In a swivel drive this piston runs in a 35 mm cylinder at up to 8 bar and turns a pinion of 28 teeth, module 1, 20°, whose axis passes 26 mm from the cylinder's and whose teeth reach from 6.5 mm below the cylinder axis to 14.5 mm above. It moves 22 mm each way from mid-stroke and lands with 1,540 N on a ring of 32/26 mm whose face is 74 mm from the pinion axis, and which a user can shift by 0.75 mm each way; the far end is clear to 82 mm, the cylinder widens from 71.5 mm outward at both ends, and its wall is broken open within 16.5 mm of the pinion axis, where the pinion's bearing, 41 mm across, juts in from 14.5 mm above the cylinder axis. It carries a 16 × 50 mm shock absorber that works over the last 10 mm, a 10 × 5 mm magnet facing away from the pinion, and catalogue lip seals 35 × 27 × 3.25 and guide rings 35 × 32 × 4, and 1,200 are needed a year.

The stop at 74 mm and 22 mm of travel put the landing face 52 mm from the middle, and I make the piston symmetrical at 104 mm. It is turned from 16MnCr5 to 34.6 mm, so that only guide rings and seals touch the cylinder.

The guide grooves start 39 mm from the middle. After 22 mm of travel they are still 17 mm from the pinion axis, just clear of the opening. With the stop set right out, about 0.2 mm of a 4 mm ring runs over its edge, which I accept. The seals lie outside the rings, and reach 70.75 mm from the pinion axis at most, short of the widening at 71.5 mm.

A milled waist, 74 mm long and 22 mm high, gives the rack its flat and passes 3.5 mm below the pinion's bearing. With 17.5 mm in mesh, 770 N stresses a tooth root by 770/(17.5 × 1 × 0.48) = 92 MPa, and the teeth are case-hardened against wear. A 16 mm bore takes the absorber, with a circlip groove to hold it, and leaves 2.75 mm under the tooth roots. The magnet's pocket is 1 mm deep in the back flat, so most of the magnet stands clear of the steel.

CAD program (CadQuery, mm):

```python
"""Piston, with its middle at the origin and the cylinder's axis along z: the rack faces +x, toward the pinion, and the absorber +z, toward the stop. Heights above and below the cylinder axis lie along y."""

import math
import cadquery as cq

EDGE, LEAD_IN = 0.4, 0.8  # broken edges, and the chamfers that seals slide over
BORE, BORE_Y = 35, 26
MODULE, TEETH, BACKLASH, PRESSURE_ANGLE = 1, 28, 0.06, 20
PITCH_R, TOOTH = MODULE * TEETH / 2, math.pi * MODULE
PISTON_L, PISTON_D, WAIST_L, WAIST_H, WAIST_R = 104, 34.6, 74, 22, 1
RACK_PITCH_X, RACK_TIP, RACK_GAPS = BORE_Y - PITCH_R, BORE_Y - PITCH_R + MODULE, 21
BAND_AT, BAND_W, BAND_ROOT, SEAL_AT, SEAL_W, SEAL_ROOT = 39, 4.1, 32, 44.5, 3.5, 27  # grooves for guide rings 35 x 32 x 4 and lip seals 35 x 27 x 3.25
HOLLOW_D, CUP_D, CUP_AT, PARTITION = 16, 22, 40.5, 3
MAGNET_D, MAGNET_H, BACK_FLAT, MAGNET_FLOOR = 10, 5, 12, 11  # it stands clear of the steel and gives a switch about 4 mT at each end
ABSORBER_FOOT = -12
ABSORBER_L = 50
CLIP_GROOVE_D, CLIP_GROOVE_W = 16.8, 1.1  # DIN 472 16 x 1


def groove(root, outer, z, width):
    return cq.Workplane("XY", origin=(0, 0, z)).circle(outer / 2).circle(root / 2).extrude(width)


def is_bore_mouth(edge):
    """True for the rims of the cups and of the hollows behind them."""
    r, z = edge.radius(), abs(edge.Center().z)
    return any(
        abs(r - d / 2) < 0.01 and abs(z - at) < 0.01
        for d, at in ((CUP_D, PISTON_L / 2), (HOLLOW_D, CUP_AT))
    )


PISTON_GROOVES = [(root, z, w) for root, at, w in ((BAND_ROOT, BAND_AT, BAND_W), (SEAL_ROOT, SEAL_AT, SEAL_W)) for z in (at, -at - w)]
CLIP_AT = ABSORBER_FOOT + ABSORBER_L
CUP_DEPTH = PISTON_L / 2 - CUP_AT

piston = (
    cq.Workplane("XY")
    .cylinder(PISTON_L, PISTON_D / 2)
    .edges("%CIRCLE")
    .chamfer(LEAD_IN)
    .faces(">Z")
    .workplane()
    .cboreHole(HOLLOW_D, CUP_D, CUP_DEPTH, PISTON_L / 2 - ABSORBER_FOOT)
    .faces("<Z")
    .workplane()
    .cboreHole(HOLLOW_D, CUP_D, CUP_DEPTH, PISTON_L / 2 + ABSORBER_FOOT - PARTITION)
    .edges("%CIRCLE")
    .filter(is_bore_mouth)
    .chamfer(EDGE)
)
for root_d, z, width in PISTON_GROOVES:
    piston = piston.cut(groove(root_d, BORE + 1, z, width))
piston = piston.cut(groove(HOLLOW_D - 1, CLIP_GROOVE_D, CLIP_AT, CLIP_GROOVE_W))

# the waist: flats for the rack and the magnet, and one on each side
block = cq.Workplane("XY").box(BORE, BORE, WAIST_L)
for x in (RACK_TIP + BORE / 2, -BACK_FLAT - BORE / 2):
    piston = piston.cut(block.edges("|Y").fillet(WAIST_R).translate((x, 0, 0)))
for side in (1, -1):
    piston = piston.cut(block.edges("|X").fillet(WAIST_R).translate((0, side * (WAIST_H + BORE) / 2, 0)))

# the rack
slope, root, past = math.tan(math.radians(PRESSURE_ANGLE)), RACK_PITCH_X - 1.25 * MODULE, RACK_TIP + 0.2
half = lambda x: TOOTH / 4 + BACKLASH / 2 + (x - RACK_PITCH_X) * slope
gaps = (
    cq.Sketch()
    .rarray(1, TOOTH, 1, RACK_GAPS)
    .polygon([(root, -half(root)), (past, -half(past)), (past, half(past)), (root, half(root)), (root, -half(root))])
)
piston = piston.cut(cq.Workplane("XZ").placeSketch(gaps).extrude(BORE / 2, both=True))

# the magnet's pocket
magnet = cq.Workplane("YZ", origin=(-MAGNET_FLOOR, 0, 0)).circle((MAGNET_D + 0.1) / 2).extrude(-MAGNET_H)
result = piston.cut(magnet)
```
